We need the driven wheel of a 2:1 spur stage in a small gearbox. It is driven by a ten-tooth pinion: module 0.5, 20 degree pressure angle, profile shift +0.3, centres 7.5 mm apart, teeth 4.3 mm wide.

The wheel sits on the neck of a second pinion and turns with it. That neck is hardened, with straight knurling 3.68 mm h9 across the crests, 0.4 pitch and grooves 0.2 deep. It is 2.6 mm long from its free end to the pinion's teeth. The last 0.2 mm at the free end must stay proud as a thrust face. The ridges rise to full height over the first 0.5 mm from that end.

The joint carries 262 N mm when the motor stalls, which happens often. The housing allows 6.4 mm of radius. It runs in grease. We build 8,000 a year.

A 2:1 stage at 7.5 mm centres and module 0.5 needs 20 teeth. A shift of -0.3 balances the pinion's +0.3 and keeps the standard centres. The tips reach 5.35 mm radius, inside the 6.4 mm allowed. A width of 2.4 mm leaves 0.2 mm of the neck proud.

The stall puts 262/5 = 52 N on the teeth, so they want a hard skin, but the knurl must cut into the bore. 11SMnPb30 answers both: it takes a thin case and keeps a soft core. The blank is turned, hobbed and case-hardened with its bore left small. The bore is then ground to 3.6 mm, through the case into soft metal.

That gives up to 0.08 mm of overlap with the crests. A 0.3 mm lead-in at 30 degrees starts the press. Between bore and tooth roots there is 2.4 mm of metal to carry the hoop stress.

The part in CadQuery (millimetres):

```python
"""Middle wheel."""

import math
import cadquery as cq

MIDDLE_WHEEL = (0.5, 20, -0.3)
PRESSURE_ANGLE, BACKLASH = 20, 0.03
WHEEL_W = 2.4
WHEEL_BORE = 3.6
LEAD_IN, LEAD_ANGLE = 0.3, 30  # depth, and angle from the bore's axis


def polar(radius, angle):
    return (radius * math.cos(math.radians(angle)), radius * math.sin(math.radians(angle)))


def slope(height, angle):
    return height * math.tan(math.radians(angle))


def tip_diameter(gear):
    module, teeth, shift = gear
    return module * (teeth + 2 + 2 * shift)


def gear_outline(gear):
    """Involute teeth, the first of them on the X axis."""
    module, teeth, shift = gear
    pressure = math.radians(PRESSURE_ANGLE)
    pitch_r, tip_r = module * teeth / 2, tip_diameter(gear) / 2
    base_r, root_r = pitch_r * math.cos(pressure), tip_r - 2.25 * module
    thickness = module * (math.pi / 2 + 2 * shift * math.tan(pressure)) - BACKLASH

    def half_angle(radius):
        roll = math.acos(min(base_r / radius, 1))
        return math.degrees(thickness / (2 * pitch_r) + math.tan(pressure) - pressure - math.tan(roll) + roll)

    radii = [base_r + (tip_r - base_r) * part for part in (0, 0.15, 0.5, 1)]
    foot, step = half_angle(base_r), 360 / teeth
    outline = cq.Workplane("XY").moveTo(*polar(root_r, -foot))
    for middle in (k * step for k in range(teeth)):
        rising = [polar(r, middle - half_angle(r)) for r in radii]
        falling = [polar(r, middle + half_angle(r)) for r in reversed(radii)]
        outline = (
            outline.lineTo(*rising[0])
            .spline(rising[1:], includeCurrent=True)
            .threePointArc(polar(tip_r, middle), falling[0])
            .spline(falling[1:], includeCurrent=True)
            .lineTo(*polar(root_r, middle + foot))
            .threePointArc(polar(root_r, middle + step / 2), polar(root_r, middle + step - foot))
        )
    return outline.close()


def bore_cutter(diameter, length):
    """A through bore from z = 0, with a lead-in at its top."""
    r, mouth = diameter / 2, diameter / 2 + slope(LEAD_IN, LEAD_ANGLE)
    return (
        cq.Workplane("XZ")
        .polyline([(0, 0), (r, 0), (r, length - LEAD_IN), (mouth, length), (0, length)])
        .close()
        .revolve(360, (0, 0, 0), (0, 1, 0))
    )


gear = MIDDLE_WHEEL
width = WHEEL_W
bore = WHEEL_BORE

result = gear_outline(gear).extrude(width).cut(bore_cutter(bore, width))
```
